- Black joint cover on the side of a white toy leg, at the knee.
- It fits over a round spigot on the leg: 10.5 mm across at the foot, 1.2 mm high, its side tapering by 15°.
- On the inner side of each leg a screw well, 5.4 mm across, opens in the middle of the spigot. The screw is driven first, and the cap hides it.
- The spigot stands on a flat about 15 mm across, and a border of that flat should stay visible.
- No more than 4 mm proud of the flat, so that legs don't catch on things.
- No load but fingers and falls from 0.85 m; it must not come off, as it is small enough to swallow.
- The same piece has to fit both sides of both legs: 480,000 a year.
- No paint.

To fit four places, the cap is fully round and has no right way up. It is 12.6 mm across, which leaves a border of more than 1 mm on the flat.

Underneath, a recess 1.3 mm deep copies the spigot's 15° taper, 10.6 mm wide at its mouth. That leaves 0.05 mm at the side and 0.1 mm at the end for cement. The taper centres the cap as it is pushed down, and the cement grips over the spigot's side and end rather than on a thin edge. On the inner sides of the legs that end is a ring, 2.2 mm wide, round the screw well, so the cement has to go on the ring and not in the middle.

The rim wall is 1 mm at the mouth and the roof 1 to 1.4 mm, even enough to mould in black ABS without sink marks. The outside is 2.3 mm high with a rounded edge that gives a fingernail little hold. A raised disc, 7 mm across, brings the centre to 2.7 mm and makes it read as a joint. Everything draws along the axis, so an injection mould with many cavities stays simple.

CAD program (CadQuery, mm):

```python
"""Knee cap."""

import math
import cadquery as cq

KNEE_CAP_D = 12.6

d = KNEE_CAP_D
high = 2.3
centre_d = 7
centre_high = 2.7

piece = (
    cq.Workplane("XZ")
    .polyline(
        [
            (d / 2, 0),
            (d / 2 - 0.1, high),
            (centre_d / 2, high),
            (centre_d / 2 - 0.3, centre_high),
            (0, centre_high),
            (0, 1.3),
            (d / 2 - 1 - 1.3 * math.tan(math.radians(15)), 1.3),
            (d / 2 - 1, 0),
        ]
    )
    .close()
    .revolve(360, (0, 0, 0), (0, 1, 0))
)

# outer rim, then the raised centre
piece = piece.edges(cq.selectors.RadiusNthSelector(-2)).fillet(0.7)
piece = piece.faces(">Z").edges().fillet(0.3)

result = piece
```
